Each finger of a prosthetic hand needs one of these between knuckle and fingertip, 48 a year. Measured from the knuckle pin, the second pin lies 25 mm ahead; both pins are 4.9 mm, in forks with 6.6 mm slots, lugs of 6.5 mm radius at the knuckle and 6 mm at the tip, and a flat slot end 6.05 mm from the pin, and the joints turn 0 to 80 and 0 to 90 degrees toward the palm and must stop straight. A 0.5 mm line pulling up to 91 N runs along the palm side to close both joints, small rubber bands on the back open them, and a 15 N push toward the back of the hand may act 33 mm beyond the second pin.

A push on the fingertip puts 15 × 58 = 870 N mm on the knuckle, and the link itself has to stop it. Each end is a 6 mm tongue with a square nose, 2 to 6 mm above the pin axis, which meets the fork's slot end. Beside the band's groove 16 mm² bears, so 870 / 3.5 = 250 N gives about 16 MPa.

ABS is printed with the flat back on the bed, so the layers run along the load. The bores are 5.2 mm, for 0.3 mm of play. The body between the lugs is 10 mm wide and 11.4 mm long, at least 0.3 mm off each lug.

On the palm side a 2.1 mm channel runs over a 5 mm radius hub under each pin, which gives the line a 5.25 mm lever. Round lips of 4 mm radius carry the line further out as the joint closes. Hooked tabs in U-shaped grooves hold the bands.

CAD program (build123d, mm):

```python
"""Finger link."""

from functools import cache
from math import cos, radians, sin, tan
from build123d import *

PLAY = 0.3
PIN_BORE = 5.2
FINGER_R = 6
TONGUE_W = 6
LUG_R = 6.5
SHOULDER = LUG_R + PLAY
LINK_W = 10
LINK_L = 25
TENDON_BORE = 2
TENDON_HUB = 5
TENDON_FLOOR, LIP_Y, LIP_R = 4.6, 8.6, 4  # the floor of a link's channel ends in round lips, which the line follows as a joint closes
TAB_W, TAB_REACH, BAND_GROOVE_W, BAND_FLOOR = 1.8, 5, 4, 4
BAND_H = 1
LOW = (Align.CENTER, Align.CENTER, Align.MIN)


def bores(starts, along, d, length, mode=Mode.SUBTRACT):
    """Round holes, or bosses, from each of the points, in the piece that is being built."""
    with Locations(*[Plane(p, z_dir=along) for p in starts]):
        Cylinder(d / 2, length, align=LOW, mode=mode)


@cache
def band_seat(reach=TAB_REACH):
    """The U-shaped groove round a hooked tab. It opens at Y = 0, on the face of a joint."""
    with BuildPart() as seat:
        with BuildSketch(Plane.XY.offset(BAND_FLOOR)):
            with Locations((0, reach + 1.6)):
                SlotOverall(reach + 4.6, BAND_GROOVE_W, rotation=90, align=(Align.MAX, Align.CENTER))
        extrude(amount=3.2)
        for z, height, end in ((BAND_FLOOR, FINGER_R - BAND_FLOOR, reach), (BAND_FLOOR + BAND_H + 0.2, 0.8, reach + 0.5)):
            with BuildSketch(Plane.XY.offset(z)):
                with Locations((0, (end + 0.8) / 2)):
                    SlotOverall(end - 0.8, TAB_W, rotation=90)
            extrude(amount=height, mode=Mode.SUBTRACT)
    return seat.part


length = LINK_L
back = 0
root_tab = TAB_REACH
shut = None

under = FINGER_R - PLAY
nose = lambda z: FINGER_R / cos(radians(back)) - z * tan(radians(back))
with BuildPart() as part:
    with BuildSketch(Plane.YZ):
        with BuildLine():
            low = 2 + FINGER_R * sin(radians(back))
            Polyline((-under, 0), (-nose(low), low), (-nose(FINGER_R), FINGER_R), (length + nose(FINGER_R), FINGER_R), (length + nose(low), low), (length + under, 0))
            RadiusArc((length + under, 0), (length, -under), under)
            Line((length, -under), (0, -under))
            RadiusArc((0, -under), (-under, 0), under)
        make_face()
        if shut:
            drop = FINGER_R * tan(radians(90 - shut) / 2)
            chin = [Vector(*p).rotate(Axis.Z, -shut) for p in ((0, 0), (under - 0.5, 2), (FINGER_R, -0.5), (FINGER_R, -drop))] + [Vector(0, -FINGER_R)]
            Polygon(*[(length + p.X, p.Y) for p in chin[::-1]], align=None)
            Polygon(*[(-p.X, p.Y) for p in chin], align=None)
            with Locations((0, -FINGER_R)):
                Rectangle(length, FINGER_R, align=Align.MIN)
    extrude(amount=TONGUE_W / 2, both=True)
    with BuildSketch(Plane.XZ.offset(-SHOULDER)) as body:
        Rectangle(LINK_W, 2 * FINGER_R)
        fillet(body.vertices().group_by(Axis.Y)[0], 2)
        chamfer(body.vertices().group_by(Axis.Y)[-1], 1)
    extrude(amount=2 * SHOULDER - length)
    bores([(-TONGUE_W / 2, y, 0) for y in (0, length)], (1, 0, 0), PIN_BORE, TONGUE_W)
    mouths = part.edges().filter_by(GeomType.CIRCLE).filter_by(lambda e: abs(e.radius - PIN_BORE / 2) < 0.01)
    chamfer(mouths, 0.3)
    add([Pos(0, -FINGER_R) * band_seat(root_tab), Pos(0, length + FINGER_R) * Rot(0, 0, 180) * band_seat()], mode=Mode.SUBTRACT)
    # The tendon runs round a hub under each pin, and between them over a floor with round lips
    with BuildSketch(Plane.YZ):
        with Locations((length / 2, -1)):
            Rectangle(length + 2 * FINGER_R + 2, FINGER_R, align=(Align.CENTER, Align.MAX))
            Rectangle(length, TENDON_FLOOR - TENDON_BORE - 1, align=(Align.CENTER, Align.MAX), mode=Mode.SUBTRACT)
        with Locations((0, 0), (length, 0)):
            Circle(TENDON_HUB, mode=Mode.SUBTRACT)
        with Locations((length / 2, -TENDON_FLOOR - LIP_R)):
            SlotCenterToCenter(length - 2 * LIP_Y, 2 * LIP_R, mode=Mode.SUBTRACT)
    extrude(amount=TENDON_BORE / 2 + 0.05, both=True, mode=Mode.SUBTRACT)

result = part.part
```
